- Carries the switchgear in a cart's control box, so that it can be wired on the bench and dropped in complete.
- Datum: middle of the box's floor; y to the rear. The box is 466 x 346 mm inside.
- It rests on four M5 standoffs at (±192, -98) and (±192, 118), with 8 mm free beneath, but only 2 mm over the ends of two of the box's screws, at (±150, 128).
- Devices with M5 screw holes, given as centre and offsets:
  - controller (-115, -20): ±72, ±57
  - main fuse (-10, -45): 0, ±52
  - contactor (160, 75): ±36, 0
  - terminal strips (105, -24) and (105, 10): ±74, 0
  - relays (35, 82) and (80, 82): 0, ±36
  - control fuse (60, -75): 0, ±24
- Device feet are 4 mm thick; the screws are 10 mm long. Total weight 2.3 kg.
- Indoors; the cart jolts over rail joints.
- One per cart, 60 a year.

The devices are light, so their screws decide the thickness. There is no room for a spanner under the plate once it is in the box, so nuts are out and the holes are tapped. At 5 mm, S235 gives an M5 screw six full threads. The 10 mm screws then stand 1 mm proud below, well within the 8 mm gap.

The plate is 410 x 240 mm with 6 mm corners, shifted 10 mm to the rear. That takes in every device hole with at least 9 mm from centre to edge, and drops into the box with room for fingers at each side.

It is flat, cut by laser, with 18 tapped holes and four 5.5 mm clearance holes over the standoffs. Zinc plating protects it and, unlike paint, leaves the threads usable.

CAD program (build123d, mm):

```python
"""Mounting plate. Its origin lies on its underside, 8 above the middle of the box's floor."""

from build123d import *

SIDES = (1, -1)
CORNERS = ((1, -1), (-1, -1), (1, 1), (-1, 1))  # front right, front left, rear right, rear left
CLEAR = {4: 4.5, 5: 5.5, 6: 6.6, 8: 9, 12: 13.5, 16: 18}  # clearance holes by thread
POWER_X = (-175, -135, -95, -10)
PLATE = (410, 240, 5)
PLATE_Y = 10
STANDOFFS = [(sx * 192, PLATE_Y + sy * 108) for sx, sy in CORNERS]
CONTROLLER_AT = (-115, -20)
FUSE_AT, CONTROL_FUSE_AT, CONTACTOR_AT = (POWER_X[3], -45), (60, -75), (160, 75)  # both fuses lie in front, clear of the deck when the box is out
RELAY_AT = ((35, 82), (80, 82))
STRIP_AT = ((105, -24), (105, 10))
CONTROLLER_HOLES = [(sx * 72, sy * 57) for sx, sy in CORNERS]
FUSE_HOLES, CONTACTOR_HOLES, STRIP_HOLES = [(0, s * 52) for s in SIDES], [(s * 36, 0) for s in SIDES], [(s * 74, 0) for s in SIDES]
RELAY_HOLES, CONTROL_FUSE_HOLES = [(0, s * 36) for s in SIDES], [(0, s * 24) for s in SIDES]
SWITCHGEAR_SCREWS = [(x + u, y + v) for (x, y), holes in (
    (CONTROLLER_AT, CONTROLLER_HOLES), (FUSE_AT, FUSE_HOLES), (CONTACTOR_AT, CONTACTOR_HOLES), (STRIP_AT[0], STRIP_HOLES), (STRIP_AT[1], STRIP_HOLES),
    (RELAY_AT[0], RELAY_HOLES), (RELAY_AT[1], RELAY_HOLES), (CONTROL_FUSE_AT, CONTROL_FUSE_HOLES)) for u, v in holes]

with BuildPart() as board:
    with BuildSketch(), Locations((0, PLATE_Y)):
        RectangleRounded(*PLATE[:2], 6)
    extrude(amount=PLATE[2])
    with Locations(STANDOFFS):
        Hole(CLEAR[5] / 2)
    with Locations(SWITCHGEAR_SCREWS):
        Hole(5 / 2)

result = board.part
```
